In an upright router motor, the fan would draw air round the outside of the field instead of through it; this part closes that path. Heights from the casing joint: the field's stack, 76 mm across, ends at -9, with screw heads reaching out to 36 mm radius, and its coils rise to 3 at up to 34 mm radius; the carriage above has a flat face at 0 with a 73 mm opening; and the fan, 66 mm across, turns with its blades' lower edges at 7. The housing leaves 82 mm across, the coils are live and hot, and the part should need no fixings of its own.

Air must be led from the field's bore to the fan's eye, so the part is a stepped ring that seals at both ends. Its skirt, 77 mm across, stands on the rim of the stack outside the screw heads. A shoulder lies 1.2 mm below the carriage's face, and a soft silicone sponge ring 2 mm thick is laid on it. A skirt that filled the 9 mm between stack and carriage exactly would leave nothing for tolerances. Stack, housing and skirt together can vary by about 0.5 mm either way: a skirt too long would hold the casing joint open, and one too short would leave the part loose and leaking. Closing the motor squeezes the sponge to between 0.7 and 1.7 mm, which seals the joint at either extreme and holds the part without screws.

Above the shoulder, a narrower wall enters the carriage's opening and centres the ring. It ends in a flat top 1.5 mm thick, whose underside is 1 mm above the coils and whose upper face is 1.5 mm below the blades. The 52 mm eye feeds the inner part of the blades and the flat top covers the outer part, which keeps blown air from returning.

Flame-retardant glass-filled nylon insulates beside the windings and stands their heat. The walls lean by 0.2 mm, so the ring leaves a simple two-part mould.

CAD program (CadQuery, mm):

```python
"""Baffle. Its skirt stands on the field's stack and a sponge ring on its shoulder meets the carriage, so that the fan draws only through the field's bore."""

import cadquery as cq

SKIRT_D = 80
CAST_WALL = 3
STACK_Z = -54
STACK_H = 45
STACK_TOP = STACK_Z + STACK_H
BAFFLE_D, BAFFLE_EYE, BAFFLE_H, BAFFLE_T = 77, 52, 5.5, 1.5
SHOULDER_Z = -1.2  # leaves room under the carriage for a sponge ring, 2 thick when free

skirt, eye, wall = BAFFLE_D / 2, BAFFLE_EYE / 2, SKIRT_D / 2 - CAST_WALL - 0.7
section = (
    cq.Sketch()
    .polygon([
        (skirt, STACK_TOP), (skirt - 0.2, SHOULDER_Z), (wall, SHOULDER_Z), (wall - 0.2, BAFFLE_H), (eye, BAFFLE_H), (eye, BAFFLE_H - BAFFLE_T), (wall - BAFFLE_T - 0.2, BAFFLE_H - BAFFLE_T),
        (wall - BAFFLE_T, SHOULDER_Z - BAFFLE_T), (skirt - 2, SHOULDER_Z - BAFFLE_T), (skirt - 1.8, STACK_TOP), (skirt, STACK_TOP),
    ])
    .vertices(cq.selectors.BoxSelector((eye + 1, 1, -1), (skirt, BAFFLE_H + 1, 1)))
    .fillet(0.6)
    .reset()
)
baffle = cq.Workplane("XZ").placeSketch(section).revolve(360, (0, 0, 0), (0, 1, 0))

result = baffle
```
